Two of these carry water and chip air, at 0.25 MPa, past the valve and motor of a dental drive to its nose: 10,000 a year. Heights run forward from the connector's front face; radii are from the motor's axis.

- Connector: socket 1.05 mm across and 3.5 mm deep, at radius 4.8 mm. This joint is permanent.
- Valve: 11.8 mm across, turning, from 4.5 mm forward. The cavity around it is 15.2 mm across.
- Motor stack: 1.4 mm holes at radius 6.7 mm and the same angle, up to 44.2 mm. For service the stack slides off forwards, over the line.
- Gasket at the front of the stack: 0.8 mm hole, which must grip the line. The nose's channel beyond it is 1.1 mm deep and must stay open.
- Bore at least 0.5 mm, so that scale doesn't block it.
- Exhaust air and oil outside; steam at 135 °C.

Drawn 304 stainless tube, 1 mm outside with a 0.2 mm wall, gives a 0.6 mm bore, bends cold and takes silver solder in the connector.

The line must move out from 4.8 to 6.7 mm before it reaches the valve. Two opposite 35° bends do that within 4 mm of height, just beyond the socket. Their radius is 2 mm, or two diameters.

From there it runs straight for 40 mm. It passes the valve with 0.3 mm to spare and the cavity's wall with 0.4 mm. Because no bend lies within the stack, the motor slides on and off in its 1.4 mm holes.

The front end stands 0.3 mm into the nose's channel: right through the gasket, which stretches from 0.8 to 1 mm around it, and with 0.8 mm left in front for the flow.

The part in OpenSCAD (millimetres):

```openscad
// Spray line. The origin is its rear end, on the socket's floor: 3.5 mm behind the connector's
// front face and 4.8 mm from the motor's axis. z runs forward, x away from the axis.

$fn = 96;
eps = 0.01;

CONNECTOR_Z = 7.6;
SHOULDER_Z = 69;
SPRAY_R = 4.8;
HEAD_TO = 14.5;
LIP_T = 1;
LINE_D = 1;
LINE_WALL = 0.2;
LINE_R = 6.7;
LINE_BEND = 35;
LINE_BEND_R = 2;
LINE_IN_HEAD = 3.5;
LINE_NECK = 0.5;
LINE_IN_NOSE = 0.3;
FLANGE_T = 1.7;
NOSE_Z = SHOULDER_Z - LIP_T - FLANGE_T;
LINE_Z = CONNECTOR_Z + HEAD_TO - LINE_IN_HEAD;

tangent = LINE_BEND_R * tan(LINE_BEND / 2);  // from a corner to the ends of its arc
offset = LINE_R - SPRAY_R;
corner = LINE_IN_HEAD + LINE_NECK + tangent;
upper_corner = corner + offset / tan(LINE_BEND);
line_end = NOSE_Z + LINE_IN_NOSE - LINE_Z;

// Arc in the xz plane about the origin, from angle a, counted from x towards z
module bend(d, a) {
    rotate([90, 0, 0])
        rotate(a)
            rotate_extrude(angle = LINE_BEND)
                translate([LINE_BEND_R, 0])
                    circle(d = d);
}

// Solid rod along the line's path, longer by extra at both ends
module path(d, extra = 0) {
    translate([0, 0, -extra])
        cylinder(d = d, h = corner - tangent + extra + eps);

    translate([LINE_BEND_R, 0, corner - tangent])
        bend(d, 180 - LINE_BEND);

    translate([0, 0, corner])
        rotate([0, LINE_BEND, 0])
            translate([0, 0, tangent - eps])
                cylinder(d = d, h = offset / sin(LINE_BEND) - 2 * tangent + 2 * eps);

    translate([offset - LINE_BEND_R, 0, upper_corner + tangent])
        bend(d, -LINE_BEND);

    translate([offset, 0, upper_corner + tangent - eps])
        cylinder(d = d, h = line_end - upper_corner - tangent + eps + extra);
}

module line() {
    difference() {
        path(LINE_D);
        path(LINE_D - 2 * LINE_WALL, extra = eps);
    }
}

line();
```
